We need the pressure body of an air-driven swing clamp, kept light. Heights run from its mounting face; the work is toward +y. Four M6 cap screws on a 44 mm square hold it to a plate. A 32 mm piston, 16 mm thick including its stop, travels 26 mm, its rear face starting at 15. Above the bore, the 16 mm rod runs in a bush (18 mm outside, 10 long), then a seal needing a 22 × 3.5 mm groove. A cover closes the bottom: 48.8 mm plate up to 5.5, 33 mm spigot to 9.5, six M3 screws on a 40 mm circle, the first 30° from x. Two G1/8 ports on the −y side feed the two ends of the bore. Air reaches 10 bar, proof 15. An arm passes over at 77. Stay within a 60 mm square. Make 2,000 a year, without dies.

Aluminium 6061-T6 keeps it light, and square bar needs no die: saw it, turn it from both ends, then mill, drill, tap and hard-anodise. The flange is 54 mm square. The barrel is 50 mm, so a 10 mm M6 head clears it by 1.1 mm.

The bore ends at 15 + 16 + 26 = 57 mm, where the piston stops. The bush seat and seal groove follow, and the body ends at 73, 4 mm under the arm. Below 14.5 the bore widens to 33 mm, so the piston seal passes the release port's opening unhurt at assembly.

The clamp port must feed the far end. A 4.3 mm drilling runs up the 9 mm wall to a 41 mm undercut. In the barrel it has over 2 mm of metal on each side. Its mouth, under the cover, is shaped for a pressed ball.

CAD program (CadQuery, mm):

```python
"""Body."""

import math
import cadquery as cq

BORE = 32  # H8, fine-bored and hard-anodised
CLAMP_STROKE, SWING_STROKE = 12, 14  # straight next to the work, then turning
STROKE = CLAMP_STROKE + SWING_STROKE
EDGE = 0.3  # broken edges
CHAMFER = 0.5
LEAD = 1  # length of the lead-in for a seal or a bush
LEAD_RISE = LEAD * math.tan(math.radians(20))
FLANGE, FLANGE_T, FLANGE_CORNER = 54, 22, 2.5
BARREL_D, BODY_L = 50, 73
MOUNT_PITCH, MOUNT_D, MOUNT_SINK = 44, 6.6, 7  # for four M6 fixture screws, ISO 273
RECESS_D = 49
RECESS_Z = 5.5
MOUTH_D, MOUTH_Z, MOUTH_CONE = 33, 14.5, 2  # wider than the bore, so the piston seal passes the port unhurt
UNDERCUT_D, UNDERCUT_W = 41, 3  # leads the clamping air round the piston
THROAT_D, THROAT_L = 17, 1  # the bush's shoulder
GLAND_D, GLAND_W, LIP_D = 22, 3.5, 19  # the rod seal's groove
PORT_D = 9.728
PORT_DRILL = 8.8
PORT_X, PORT_Z = 12.7, 13.5  # both on the side away from the work
PORT_THREAD, PORT_DEPTH = 10.2, 11.6  # to the tap's tip: 8.4 of full thread behind its lead of two pitches, where ISO 16030 asks 7.4
RELEASE_D, RELEASE_DEPTH = 3, 19  # from the release port into the mouth
PASSAGE_D = 4.3  # the thinnest drill that reaches the nose
PASSAGE_X, PASSAGE_Y = PORT_X, -16  # from the clamp port to the undercut
PLUG_SEAT_D = 4.47
PLUG_SEAT_L = 4
SCREW_COUNT, SCREW_CIRCLE, SCREW_START = 6, 40, 30
SCREW_D = 3
SCREW_DRILL, SCREW_THREAD, SCREW_DEPTH = 2.5, 9, 11  # in the body
BOSS_Z = 15
PISTON_L = 15
STOP_H = 1
BUSH_D = 18
BUSH_L = 10
BORE_END_Z = BOSS_Z + PISTON_L + STOP_H + STROKE
GLAND_Z = BORE_END_Z + BUSH_L + THROAT_L
PASSAGE_Z = BORE_END_Z - 1.5


def point_length(d):
    """The length of a 118 degree drill's point."""
    return d / 2 / math.tan(math.radians(59))


def half_section(*points):
    """A closed outline of (radius, z) points, to revolve about z."""
    return cq.Workplane("XZ").polyline(points).close()


def drilled(d, depth, sink=0, drill=0, drill_depth=0):
    """A blind hole from z = 0 upward, with its countersink and drill point; drill: the core hole beyond a thread."""
    mouth = [(sink / 2, 0), (d / 2, (sink - d) / 2)] if sink else [(d / 2, 0)]
    core = [(drill / 2, depth), (drill / 2, drill_depth)] if drill else []
    tip = (0, (drill_depth or depth) + point_length(drill or d))
    return half_section((0, 0), *mouth, (d / 2, depth), *core, tip).revolve(360, (0, 0, 0), (0, 1, 0))


port = drilled(PORT_D, PORT_THREAD, PORT_D + 2 * EDGE, PORT_DRILL, PORT_DEPTH).rotate((0, 0, 0), (1, 0, 0), -90)
release = drilled(RELEASE_D, RELEASE_DEPTH).rotate((0, 0, 0), (1, 0, 0), -90)
screw_hole = drilled(SCREW_D, SCREW_THREAD, SCREW_D + EDGE, SCREW_DRILL, SCREW_DEPTH)
passage = drilled(PLUG_SEAT_D, PLUG_SEAT_L, PLUG_SEAT_D + 2 * EDGE, PASSAGE_D, PASSAGE_Z - RECESS_Z)

flange = (
    cq.Workplane("XY")
    .box(FLANGE, FLANGE, FLANGE_T, centered=(True, True, False))
    .edges("|Z").chamfer(FLANGE_CORNER)
    .faces("<Z").edges().chamfer(EDGE)
)
barrel = cq.Workplane("XY").circle(BARREL_D / 2).extrude(BODY_L).faces(">Z").edges().chamfer(CHAMFER)
cavity = half_section(
    (0, 0), (RECESS_D / 2 + EDGE, 0), (RECESS_D / 2, EDGE), (RECESS_D / 2, RECESS_Z),  # cover recess
    (MOUTH_D / 2 + LEAD_RISE, RECESS_Z), (MOUTH_D / 2, RECESS_Z + LEAD), (MOUTH_D / 2, MOUTH_Z),  # mouth
    (BORE / 2, MOUTH_Z + MOUTH_CONE), (BORE / 2, BORE_END_Z),  # bore
    (BUSH_D / 2 + LEAD_RISE, BORE_END_Z), (BUSH_D / 2, BORE_END_Z + LEAD), (BUSH_D / 2, BORE_END_Z + BUSH_L),  # bush seat
    (THROAT_D / 2, BORE_END_Z + BUSH_L), (THROAT_D / 2, GLAND_Z), (LIP_D / 2, GLAND_Z),
    (LIP_D / 2, BODY_L - CHAMFER), (LIP_D / 2 + CHAMFER, BODY_L), (0, BODY_L),
).revolve(360, (0, 0, 0), (0, 1, 0))
undercut = cq.Workplane("XY", origin=(0, 0, BORE_END_Z - UNDERCUT_W)).circle(UNDERCUT_D / 2).extrude(UNDERCUT_W)
gland = cq.Workplane("XY", origin=(0, 0, GLAND_Z)).circle(GLAND_D / 2).extrude(GLAND_W)  # rod seal groove
screw_holes = (
    cq.Workplane("XY", origin=(0, 0, RECESS_Z))
    .polarArray(SCREW_CIRCLE / 2, SCREW_START, 360, SCREW_COUNT)
    .eachpoint(lambda loc: screw_hole.val().moved(loc), useLocalCoordinates=True)
)

body = flange.union(barrel).cut(cavity).cut(undercut).cut(gland)
body = (
    body.copyWorkplane(cq.Workplane("YX"))
    .rarray(MOUNT_PITCH, MOUNT_PITCH, 2, 2)
    .cskHole(MOUNT_D, MOUNT_SINK, 90, depth=FLANGE_T)
)
body = body.cut(screw_holes).cut(passage.translate((PASSAGE_X, PASSAGE_Y, RECESS_Z)))
for x in (PORT_X, -PORT_X):
    body = body.cut(port.translate((x, -FLANGE / 2, PORT_Z)))
body = body.cut(release.translate((-PORT_X, -FLANGE / 2, PORT_Z)))

result = body
```
